- Side wall of the battery tunnel in an indoor robot base; 300 a year, dry rooms.
- Datum: x rearward from the drive axle, y outward from the centreline, z above ground (mm).
- Battery rail: back at y = 100; screws at x = -5, 115, 235, z = 192.
- Floor pan joins at z = 57, front bulkhead at x = -171, shelf's underside at z = 228.
- Scanner's slot: slants back to x = -156 at y = 103 and x = -116 at y = 162, from z = 180 up to the shelf.
- Battery stop: x = -65. Buffer bracket: x = 70, z = 74 and 126. Panel bracket: x = 240 and 264, z = 90.
- Door hinges: on a face at x = 289, y = 117.
- Pivot bar's screw: y = 86, z = 100. Electronics case: x = -92 and 152, y = 118.
- A 70 mm motor crosses at x = -99, z = 100, moving 5 mm up and down.
- Drive spring, on a 32 mm seat: 250 N upward at x = 0, y = 135; its plate's screws at x = ±28.
- Rear castor: screws at x = 136 and 240, z = 135 and 161; 220 N upward at its wheel, which swivels 25 mm about y = 169.

Nearly every neighbour meets this wall at a flat face, so one folded sheet can serve them all: 3 mm aluminium 5052-H32, laser-cut and bent at a radius of 4.

The top flange turns outward and reaches y = 162. It passes under the spring's line at 135, so the spring's plate, the shelf and this flange are clamped together there. A 36 mm hole lets the 30 mm spring through to its 32 mm seat, which lies in the shelf's own hole.

The front flange turns inward against the bulkhead. The rear one turns outward, and its face at x = 289 takes the hinges.

The motor's hole is 86 mm. That leaves 8 mm round the body, and 3 mm when the drive has swung by 5.

With its wheel swivelled outward, the castor's 220 N acts 66 + 25 = 91 mm from the wall's outer face, a moment of 20 N m. Over screws 26 mm apart in height that is 770 N, shared by two. The holes there take M6 clinch nuts, as 3 mm of aluminium is too thin for a good thread.

CAD program (CadQuery, mm):

```python
"""Left wall. x and z are the brief's, but outward is -y here: the wall's inner face lies at y = -100."""

import math
import cadquery as cq

PLATE, BEND_R, FLANGE, FLANGE_HOLE = 3, 4, 19, 17  # a flange's flat, and its holes from the web's far face
BEND = PLATE + BEND_R
RIVET_HOLE, CLINCH_HOLE = 5, {4: 5.4, 5: 6.4, 6: 8.7}
LOOSE = {3: 3.6}
FLOOR_Z, LINER_Z, SHELF_Z = 40, 180, 228  # undersides
WALL_Y, WALL_FLANGE_Y, BULKHEAD_X, DOOR_X = 100, 162, -174, 286  # the battery tunnel, and the faces that close it
WALL_OUT, BULKHEAD_BACK = WALL_Y + PLATE, BULKHEAD_X + PLATE
CORNER_Z, CORNER_XS = 104, (232, 272)  # the panel bracket: the underside of its flat, and the ends of its flange along x
RAIL_X = 115
RAIL_Z = 192
RAIL_PITCH = 120
BATTERY_FRONT = -48
DOOR_LOW = 92
HINGE_ZS = (122, 192)
AXLE_Z = 100
CASE_Y = 114
MODULE = 1
PINION_TEETH = 18
FIRST_TEETH = 78
SECOND_TEETH = 84
LAY_X = -MODULE * (PINION_TEETH + SECOND_TEETH) / 2
MOTOR_X = LAY_X - MODULE * (PINION_TEETH + FIRST_TEETH) / 2
CASE_H = 42
TAIL_X = 70
MOTOR_D = 70
SEAT_D = 32
SPRING_Y = CASE_Y + CASE_H / 2
SPRING_SCREW = 28
REAR_CASTOR_X = 188
BRACKET_SCREW_Y = 52
BRACKET_SCREW_ZS = (135, 161)
CORE_HALF = 106
CORE_SCREW_XS = (-92, 152)
SIDES = (-1, 1)


def flange(plane, width, leg=FLANGE):
    """A bend and its flat. The plane lies at one end of the web's edge, on the bend's outer face: x out of the web, y along the leg."""
    c = math.sqrt(0.5)
    body = (
        cq.Workplane("XY")
        .moveTo(0, 0)
        .threePointArc((BEND * c, BEND - BEND * c), (BEND, BEND))
        .lineTo(BEND, BEND + leg)
        .lineTo(BEND_R, BEND + leg)
        .lineTo(BEND_R, BEND)
        .threePointArc((BEND_R * c, BEND - BEND_R * c), (0, PLATE))
        .close()
        .extrude(width)
        .edges(">Y and |X")
        .fillet(PLATE)
    )
    return body.val().moved(cq.Location(plane))


def holes(face, d, points):
    """Cutters through one thickness of sheet."""
    return face.pushPoints(points).circle(d / 2).extrude(PLATE)


low, high, front, step = FLOOR_Z + BEND + 1, SHELF_Z - BEND, BULKHEAD_BACK + BEND, LINER_Z - 4
rear = DOOR_X - BEND_R

wall = (
    cq.Workplane("XZ", origin=(0, -WALL_Y, 0))
    .polyline([(front, low), (rear, low), (rear, high), (-148, high), (-148, step), (front, step)])
    .close()
    .extrude(PLATE)
)

# Flanges to the shelf, the bulkhead and the door
shelf_edge = cq.Plane(origin=(-105, -WALL_Y, high), xDir=(0, 0, 1), normal=(1, 0, 0))
bulkhead_edge = cq.Plane(origin=(front, -WALL_OUT, step - 4), xDir=(-1, 0, 0), normal=(0, 0, -1))
door_edge = cq.Plane(origin=(rear, -WALL_Y, high - 4), xDir=(1, 0, 0), normal=(0, 0, -1))
wall = (
    wall.union(flange(shelf_edge, 225 + 105, WALL_FLANGE_Y - WALL_Y - BEND))
    .union(flange(bulkhead_edge, step - 4 - 70))
    .union(flange(door_edge, high - 4 - DOOR_LOW))
)

# Holes in the web, by x and z
web = cq.Workplane("XZ", origin=(0, -WALL_Y, 0))
web_rivets = [
    *[(x, FLOOR_Z + FLANGE_HOLE) for x in (-30, 30, 115, 148, 228, 265)],  # floor
    *[(BATTERY_FRONT - FLANGE_HOLE, z) for z in (165, 205)],  # battery stop
    *[(TAIL_X, AXLE_Z + side * 26) for side in SIDES],  # stop bracket
    *[(x, CORNER_Z + PLATE - FLANGE_HOLE) for x in (CORNER_XS[0] + 8, CORNER_XS[1] - 8)],  # corner bracket
]
rail_screws = [(RAIL_X + k * RAIL_PITCH, RAIL_Z) for k in (-1, 0, 1)]
castor_screws = [(REAR_CASTOR_X + side * BRACKET_SCREW_Y, z) for side in SIDES for z in BRACKET_SCREW_ZS]
wall = (
    wall.cut(holes(web, MOTOR_D + 16, [(MOTOR_X, AXLE_Z)]))
    .cut(holes(web, LOOSE[3], rail_screws))
    .cut(holes(web, RIVET_HOLE, web_rivets))
    .cut(holes(web, CLINCH_HOLE[6], castor_screws))
)

# Holes in the shelf flange, by x and y
shelf_flange = cq.Workplane("XY", origin=(0, 0, SHELF_Z - PLATE))
wall = (
    wall.cut(holes(shelf_flange, SEAT_D + 4, [(0, -SPRING_Y)]))
    .cut(holes(shelf_flange, CLINCH_HOLE[5], [(side * SPRING_SCREW, -SPRING_Y) for side in SIDES]))
    .cut(holes(shelf_flange, CLINCH_HOLE[4], [(x, -(CORE_HALF + 12)) for x in CORE_SCREW_XS]))  # through the feet of the electronics case
    .cut(holes(shelf_flange, RIVET_HOLE, [(x, -140) for x in (-88, 60, 130, 205)]))
)

# Holes in the bulkhead and door flanges, by y and z
bulkhead_flange = cq.Workplane("YZ", origin=(BULKHEAD_BACK, 0, 0))
door_flange = cq.Workplane("YZ", origin=(DOOR_X, 0, 0))
wall = (
    wall.cut(holes(bulkhead_flange, CLINCH_HOLE[5], [(-(WALL_OUT - FLANGE_HOLE), AXLE_Z)]))
    .cut(holes(bulkhead_flange, RIVET_HOLE, [(-(WALL_OUT - FLANGE_HOLE), z) for z in (78, 125, 160)]))
    .cut(holes(door_flange, RIVET_HOLE, [(-WALL_Y - FLANGE_HOLE, z + side * 14) for z in HINGE_ZS for side in SIDES]))
)

result = wall
```
